- Aftmost frame of a vehicle's tail. It carries two propulsion motors and closes the bay of four fin actuators.
- Datum: hull axis, (y, z) in mm.
- Skin inside at the frame's aft face: y = ±840, z = ±392, corners about 300 mm.
- Motors bolt to the aft face at (±480, 0): flange 390 mm, six M10 screws on a 360 mm circle. Screw heads and plugs stand forward of the flange, within 164 mm of its centre.
- Each motor weighs about 100 kg with its propeller, pushes 1.1 kN and turns with up to 450 N m.
- Four actuator plates, 200 x 25 mm, end on the forward face at (±668, ±228), set at 45 degrees. Each brings 2.9 kN and 250 N m from its fin.
- Skin blocks, 40 mm wide and 25 mm deep: (±840, 0), and at y = ±300 under deck and belly.
- Sea water. 3 a year.

One plate, 1,674 x 779 mm, spans the tail, so both motors are located by the same piece. It is laser-cut from 12 mm 5052. The M10 threads are cut in a jig after welding, since weld heat would pull them out of place.

Each motor opening is 338 mm across. That clears the screw heads by 5 mm and leaves the flange a seat 26 mm wide. At 450 N m each of the six screws sees 450 / (6 x 0.18) = 420 N, which 12 mm of thread in aluminium carries easily.

A 400 mm hole in the middle takes out 4 kg and leaves 111 mm of web beside each motor. The four actuator plates land on solid plate outboard of the motor openings. Six notches in the edge let the skin blocks sit astride the frame, so that they can be welded on both faces.

The part in build123d (millimetres):

```python
"""Motor frame.

The plate is drawn flat: its x is the hull's y, its y is the hull's z reversed, and its thickness runs aft from the forward face at z = 0.
"""

from collections import namedtuple
from math import asin, cos, degrees, hypot, radians, sin
from build123d import *

HALF = 850
CORNER = 300
SKIN = 12
INNER = HALF - SKIN
Taper = namedtuple("Taper", "length radius slope end_radius")
PARALLEL = 100  # nose and tail run straight this far
NOSE_TAPER = Taper(1600, 3500, 22, 200)
TAIL_TAPER = Taper(2750, 6000, 20, CORNER)
NOSE_BAND = 200  # half width of the bent strips between the nose shells
NOSE_DRAFT = 1.2  # on the flats of the nose shells
TAIL_SKIN = 10  # of the tail's side shells
PLATE = 12
FRAME_HALF = INNER - 1
BEAM = 80
END_BEAM = 330
NOTCH_PLAY = 0.6
CLEAT, CLEAT_H = 40, 25
BAY_FRAMES = (0, 350, 750)
SONAR_FRAME, RAM_FRAME, FIN_FRAME, MOTOR_FRAME = 1320, 1800, 2128, 2370
PROP_Y = 480
MOTOR_R = 165
MOTOR_BOLT_R = 180
DOWN = (Align.CENTER, Align.CENTER, Align.MAX)
FLIP = Rot(180, 0, 0)


def facing(origin, normal, x_dir=None):
    return Plane(origin, x_dir=x_dir, z_dir=normal).location


def bolt_circle(radius, count, z=0, start=0, under=False):
    """Places round the z axis, on a face that looks up, or down."""
    return [Rot(0, 0, start + 360 * k / count) * Pos(radius, 0, z) * (FLIP if under else Pos()) for k in range(count)]


def drill(places, d, depth):
    with Locations(*places):
        Cylinder(d / 2, depth, align=DOWN, mode=Mode.SUBTRACT)


Contour = namedtuple("Contour", "start runs")  # runs: (length, radius), radius 0 if straight; each arc turns toward the axis


def contour(taper):
    """The line of the deck from a section's face round its end and back along the belly."""
    slope, tip = radians(taper.slope), taper.end_radius
    straight = (taper.length - PARALLEL - taper.radius * sin(slope) - tip * (1 - sin(slope))) / cos(slope)
    end = HALF - taper.radius * (1 - cos(slope)) - straight * sin(slope) - tip * cos(slope)
    side = [(PARALLEL, 0), (taper.radius * slope, taper.radius), (straight, 0), (tip * radians(90 - taper.slope), tip)]
    return Contour((0, HALF), [*side, (2 * end, 0), *side[::-1]])


NOSE_LINE, TAIL_LINE = contour(NOSE_TAPER), contour(TAIL_TAPER)


def girth(line):
    return sum(length for length, _ in line.runs)


def spot(line, s, inset=0):
    """The point at s along a contour, inset under it, and the contour's slope there."""
    (x, z), slope = line.start, 0
    for length, radius in line.runs:
        run = min(s, length)
        if radius:
            turned = slope + run / radius
            x, z, slope = x + radius * (sin(turned) - sin(slope)), z + radius * (cos(turned) - cos(slope)), turned
        else:
            x, z = x + run * cos(slope), z - run * sin(slope)
        s -= run
        if s <= 0:
            break
    return x - inset * sin(slope), z - inset * cos(slope), slope


def along(line, x, inset=0):
    """How far along a contour the station x lies."""
    low, high = -100, girth(line) / 2
    while high - low > 1e-7:
        middle = (low + high) / 2
        low, high = (middle, high) if spot(line, middle, inset)[0] < x else (low, middle)
    return round(low, 5)


def height(line, x, inset=0):
    return spot(line, along(line, x, inset), inset)[1]


def on_skin(line, x, y=0):
    """The place on the skin's outside over station x of its inside, looking outward."""
    px, pz, slope = spot(line, along(line, x, SKIN))
    return Pos(px, y, pz) * Rot(0, degrees(slope), 0)


def nose_shell_screws(frame_x):
    """Two on the side and one each on deck and belly, of the port shell."""
    side = [Rot(-90, 0, 0) * on_skin(NOSE_LINE, frame_x, y) for y in (-240, 240)]
    sloped = on_skin(NOSE_LINE, frame_x, NOSE_BAND) * Rot(-NOSE_DRAFT, 0, 0) * Pos(0, 60, 0)
    under = FLIP * on_skin(NOSE_LINE, frame_x, -NOSE_BAND) * Rot(NOSE_DRAFT, 0, 0) * Pos(0, -60, 0)
    return [*side, sloped, under]


def cleat_x(frame_x):
    """Cleats stand against a bulkhead's face, and astride every other frame."""
    return frame_x + PLATE / 2 if frame_x else PLATE + CLEAT / 2


def nose_band_screws(frame_x):
    return [on_skin(NOSE_LINE, cleat_x(frame_x), y) for y in (-110, 110)]


def tail_side_screws(frame_x):
    z = 240 if frame_x < RAM_FRAME else 90 if frame_x < FIN_FRAME else 0
    return [facing((cleat_x(frame_x), HALF, k), (0, 1, 0), (1, 0, 0)) for k in sorted({-z, z})]


def tail_panel_screws(frame_x):
    return [on_skin(TAIL_LINE, cleat_x(frame_x), y) for y in (-470, 470)]


NOSE_FRAMES = (*BAY_FRAMES, SONAR_FRAME)
NOSE_SHELL_SCREWS = {x: nose_shell_screws(cleat_x(x))[:2 if x == SONAR_FRAME else 4] for x in NOSE_FRAMES}
NOSE_DECK_SCREWS = {x: nose_band_screws(x) for x in (0, SONAR_FRAME)}
NOSE_BELLY_SCREWS = {x: nose_band_screws(x) for x in (0, BAY_FRAMES[2], SONAR_FRAME)}
TAIL_SIDE_SCREWS = {x: tail_side_screws(x) for x in (0, BAY_FRAMES[2], RAM_FRAME, MOTOR_FRAME)}
TAIL_PANEL_SCREWS = {x: tail_panel_screws(x) for x in (0, BAY_FRAMES[2], RAM_FRAME, FIN_FRAME)}
STERN_SCREWS = [turn * on_skin(TAIL_LINE, cleat_x(MOTOR_FRAME), y) for turn in (Pos(), FLIP) for y in (-300, 300)]


def holes(points, d):
    drill([Pos(*point, PLATE) for point in points], d, PLATE)


def both_sides(points):
    return sorted({(way * y, z) for y, z in points for way in (1, -1)})


def four_ways(y, z):
    return both_sides([(y, z), (y, -z)])


def bay_cleats(nose, x):
    """The skin screws that go into cleats on the frame at x."""
    if nose:
        shells = NOSE_SHELL_SCREWS[x]
        return [*shells, *(FLIP * p for p in shells), *NOSE_DECK_SCREWS.get(x, []), *(FLIP * p for p in NOSE_BELLY_SCREWS.get(x, []))]
    port = [p * Pos(0, 0, SKIN - TAIL_SKIN) for p in TAIL_SIDE_SCREWS.get(x, [])] + TAIL_PANEL_SCREWS.get(x, [])
    return [*port, *(FLIP * p for p in port), *(STERN_SCREWS if x == MOTOR_FRAME else [])]


def bay_frame_blank(nose, x):
    """A frame that clears the tapering skin, notched for its cleats (the skin blocks). All but the motor frame are pierced for four beams."""
    high = height(NOSE_LINE if nose else TAIL_LINE, x + PLATE, SKIN) - 2
    wide = high if nose else FRAME_HALF
    with BuildSketch() as blank:
        RectangleRounded(2 * wide, 2 * (high - 8 * nose), CORNER + 15 if x else CORNER - SKIN)
        for screw in bay_cleats(nose, x) if x else []:
            normal = Plane(screw).z_dir
            floor = (screw * Pos(0, 0, -SKIN - CLEAT_H)).position
            sink = abs(floor.X - x - PLATE * (normal.X > 0)) * normal.X / hypot(normal.Y, normal.Z)
            with Locations(Pos(floor.Y, floor.Z) * Rot(0, 0, -degrees(asin(normal.Y / hypot(normal.Y, normal.Z))) if normal.Z > 0 else 180 + degrees(asin(normal.Y / hypot(normal.Y, normal.Z)))) * Pos(0, -sink)):
                Rectangle(CLEAT + 0.4, 2 * CLEAT, align=(Align.CENTER, Align.MIN), mode=Mode.SUBTRACT)
        if x != MOTOR_FRAME:
            with Locations(*four_ways(END_BEAM + NOTCH_PLAY / 2, END_BEAM + NOTCH_PLAY / 2)):
                Rectangle(BEAM + NOTCH_PLAY, BEAM + NOTCH_PLAY, mode=Mode.SUBTRACT)
    return blank.sketch


with BuildPart() as frame:
    extrude(bay_frame_blank(False, MOTOR_FRAME), PLATE)
    holes(both_sides([(PROP_Y, 0)]), 2 * MOTOR_R + 8)
    holes([(0, 0)], 400)
    for y in (-PROP_Y, PROP_Y):
        drill([Pos(y, 0) * p for p in bolt_circle(MOTOR_BOLT_R, 6, PLATE)], 10, PLATE)

result = frame.part
```
